A toy truck's motor drives its first gear through this pinion.
- Reduction 5 to 1, into a nylon gear of 50 teeth: module 0.6, 20° pressure angle, profile shift −0.3, axes 18 mm apart.
- Distances from the motor's mounting face: the gear's teeth span 3.5 to 8.5 mm, the case wall ends at 2 mm, and another gear's web lies at 11.8 mm.
- Steel motor shaft, 10 mm long from that face, 2 mm across, with a knurl of 2.02 mm from 3 mm outward.
- Torque 5 mN·m at 12,000 rpm, and 25 mN·m when stalled or reversed.
- It must not slip or split in the life of the toy. Light grease, some dust.
- Fitted on a bench press, 200,000 a year.

Five to one against 50 teeth means 10 teeth, and that few would be deeply undercut. A profile shift of +0.3 thickens their roots, and the gear's −0.3 keeps the axes at 18 mm.

Between root and bore only 1.4 mm of metal is left. A moulded pinion that thin would creep and loosen on its press fit. Brass holds the fit, turns and hobs quickly from bar, and runs well against nylon. At stall the tooth force is 25 / 3 = 8.3 N, which is little for it.

The bore is 2.00 mm on a 2.02 mm knurl, so it grips without glue. A 0.2 mm lead-in starts it straight on the press. The pinion is 6.5 mm long against 5 mm of gear face, so the whole face stays in mesh if it is pressed on slightly high or low. There is no hub or shoulder, and blanks can be hobbed right through.

CAD program (CadQuery, mm):

```python
"""Pinion. z runs outward from its motor end, which has the lead-in and sits 3 mm from the motor's mounting face."""

from math import acos, cos, degrees, pi, radians, sin, tan
import cadquery as cq

MODULE_1 = 0.6
PINION_TEETH = 10
SHIFT, BACKLASH = 0.3, 0.06  # profile shift; thinning of each tooth
MOTOR_SHAFT = 2
PINION_L = 6.5
PINION_LEAD = 0.2


def polar(radius, angle):
    return radius * cos(radians(angle)), radius * sin(radians(angle))


def involute(module, teeth, shift):
    """A 20 degree spur gear with a tooth on +x."""
    pitch = module * teeth / 2
    base, root, tip = pitch * cos(radians(20)), pitch + module * (shift - 1.25), pitch + module * (shift + 1)
    unwind = lambda r: tan(acos(base / r)) - acos(base / r)
    half = lambda r: degrees((module * (pi / 2 + 2 * shift * tan(radians(20))) - BACKLASH) / (2 * pitch) + unwind(pitch) - unwind(r))
    radii = [base, (base + tip) / 2, tip]
    outline = cq.Workplane("XY").moveTo(*polar(root, -half(base)))
    for k in range(teeth):
        at = 360 * k / teeth
        rise, fall = [polar(r, at - half(r)) for r in radii], [polar(r, at + half(r)) for r in radii[::-1]]
        outline = (
            outline.lineTo(*rise[0])
            .threePointArc(*rise[1:])
            .lineTo(*fall[0])
            .threePointArc(*fall[1:])
            .lineTo(*polar(root, at + half(base)))
        )
        if k < teeth - 1:
            outline = outline.lineTo(*polar(root, at + 360 / teeth - half(base)))
    return outline.close()


bore = (
    cq.Workplane("XZ")
    .polyline([
        (0, 0),
        (MOTOR_SHAFT / 2 + PINION_LEAD, 0),
        (MOTOR_SHAFT / 2, PINION_LEAD),
        (MOTOR_SHAFT / 2, PINION_L),
        (0, PINION_L),
    ])
    .close()
    .revolve(360, (0, 0), (0, 1))
)

result = involute(MODULE_1, PINION_TEETH, SHIFT).extrude(PINION_L).cut(bore)
```
